An outdoor switch is worked by a hand crank that turns between two end positions. A stop at each end halts the crank and lets a padlock hold it there. That makes 80 stops a year.

Sizes are from the front face of the plate that carries the stop:

- The plate is aluminium, 12.7 mm thick, with a through thread M10. A steel sheet lies against its back.
- The crank is a flat bar that passes from 4.2 to 13.8 mm in front of the plate. When it rests on the stop, its edge is 8 mm from the thread's axis.
- A lug on the crank then stands beside the stop, with an 8 mm hole 24 mm out from the plate. The shackle goes through lug and stop.
- A person leaning on the crank with 300 N at 385 mm presses on the stop, 80 mm from the hub, with 1.4 kN.

The stop is a round post with a stud on its end, so it is turned from 16 mm bar, cross-drilled and zinc plated. The bar is 42CrMo4, bought quenched and tempered to a yield point of at least 900 MPa; the padlock asks for that, as shown below.

The crank's edge fixes the body at 16 mm across. It is 36 mm long, which leaves 8 mm beyond the shackle hole's edge; that hole is 8 mm wide and sits 24 mm out, in line with the lug's.

The M10 stud is 12.5 mm long, just short of the plate's back, and ends in a relief so that the shoulder can seat. The post has to be turned until its hole faces the lug, and is held there by thread lock. Its shoulder may therefore not be fully tight, and the neck must bear the load alone: 1.4 kN × 11.5 mm, down to the first thread, = 16 N m, about 320 MPa on an 8 mm root. Drawn free-cutting steel, which is cheaper and easier to turn, would stand that, without much to spare.

It would not stand a padlocked crank that is leaned on the other way. The shackle then pulls on the post 24 mm out: 1.4 kN × 26.5 mm = 37 N m, about 740 MPa on the same root, where free-cutting steel yields at about 400 MPa. The neck would bend and the padlock might no longer hold the crank. The 900 MPa of the tempered 42CrMo4 carry this load with about a fifth to spare. Steel this strong must also be baked at about 200 °C straight after zinc plating, or hydrogen from the bath may crack the neck.

The part in FreeCAD (millimetres):

```python
"""Crank stop. Stops the crank; it is set with its cross hole in line with the lever's lug."""

import FreeCAD as App
import Part
from FreeCAD import Vector

PITCH = {5: 0.8, 6: 1, 8: 1.25, 10: 1.5, 12: 1.75, 16: 2}  # metric coarse threads
RELIEF = {8: 2, 10: 2.5, 16: 4}  # width of the groove in which a stud's thread ends
LEVER_STOP_D = 16
STOP_STUD = 12.5
SHACKLE_D, SHACKLE_OUT = 8, 24  # a padlock goes through a stop and the lever's lug beside it
X, Z = Vector(1, 0, 0), Vector(0, 0, 1)


def stud(d, length):
    """Outline of a threaded stud below z = 0, from the axis at its tip to the relief at its shoulder."""
    r, root = d / 2, round(d / 2 - 0.7 * PITCH[d], 1)
    return [(0, -length), (root, -length), (r, r - root - length), (r, -RELIEF[d]), (root, -RELIEF[d]), (root, 0)]


def turned(points):
    """Revolves an outline of (radius, z) about z."""
    outline = Part.makePolygon([Vector(u, 0, v) for u, v in points + points[:1]])
    return Part.Face(outline).revolve(Vector(0, 0, 0), Z, 360)


r = LEVER_STOP_D / 2
# 42CrMo4, tempered to yield at 900 MPa or more and baked after zinc plating: a padlocked crank can put 740 MPa on the neck
stop = turned([*stud(10, STOP_STUD), (r, 0), (r, 34), (r - 2, 36), (0, 36)])
# the cross hole's cutter stands 1 mm out at each end
stop = stop.cut(Part.makeCylinder(SHACKLE_D / 2, 2 * r + 2, Vector(-r - 1, 0, SHACKLE_OUT), X))

result = stop
Part.show(result)
```
